A sleeve is needed to lead the magnetic flux back round the outside of a 50 Hz solenoid coil, from a steel plate at one end to a steel washer at the other. Both are 35.8 mm in diameter and 2.66 mm thick, their outer faces are 40.94 mm apart, and the bobbin between them is also 35.8 mm across; wire ends and plug blades leave through one side in a band 23 mm wide. The peak flux is 0.33 mWb, everything is then moulded into resin that leaves 40.6 mm across for the sleeve, and two coils per valve make 100,000 sleeves a year.

A closed sleeve round an AC coil would be a shorted turn, and the wires need a way out as well. One opening along the whole length solves both. It spans 92°, which is 25.8 mm across at the inner corners, so the 23 mm band passes.

The rest must carry the flux. A wall of 2.28 mm over the remaining 268° has a section of 268/360 × π/4 × (40.36² - 35.8²) = 203 mm². The peak is then 0.33 mWb / 203 mm² = 1.6 T, and a thinner wall would drive the steel further into saturation.

DC01 is cheap, magnetic and soft enough to curl. A flat blank of about 89 x 41 mm is cut from strip and curled round a mandrel, with no seam to join. The sleeve is 40.94 mm long, so it covers the full thickness of plate and washer where the flux crosses. The outside comes to 40.36 mm, within the room in the resin.

CAD program (build123d, mm):

```python
"""Yoke. An open sleeve that carries the flux from the plate to the washer."""

from math import radians, tan
from build123d import *

COIL_L = 47
SEAT_X = 16.5
BLADE_T = 0.76
BLADE_PITCH = 18
PLATE_T, YOKE_COVER = 2.66, 1.6
YOKE_T, YOKE_BORE, YOKE_OPENING = 2.28, 35.8, 92  # the opening, in degrees, lets leads and blades out
BOBBIN_X = SEAT_X - BLADE_PITCH / 2 - BLADE_T / 2
YOKE_X, YOKE_END = BOBBIN_X - PLATE_T, COIL_L - YOKE_COVER

side = YOKE_BORE * tan(radians(YOKE_OPENING / 2))
with BuildPart() as yoke:
    with BuildSketch(Plane.YZ.offset(YOKE_X)):
        Circle(YOKE_BORE / 2 + YOKE_T)
        Circle(YOKE_BORE / 2, mode=Mode.SUBTRACT)
        Polygon((0, 0), (side, YOKE_BORE), (-side, YOKE_BORE), align=None, mode=Mode.SUBTRACT)
    extrude(amount=YOKE_END - YOKE_X)

result = yoke.part
```
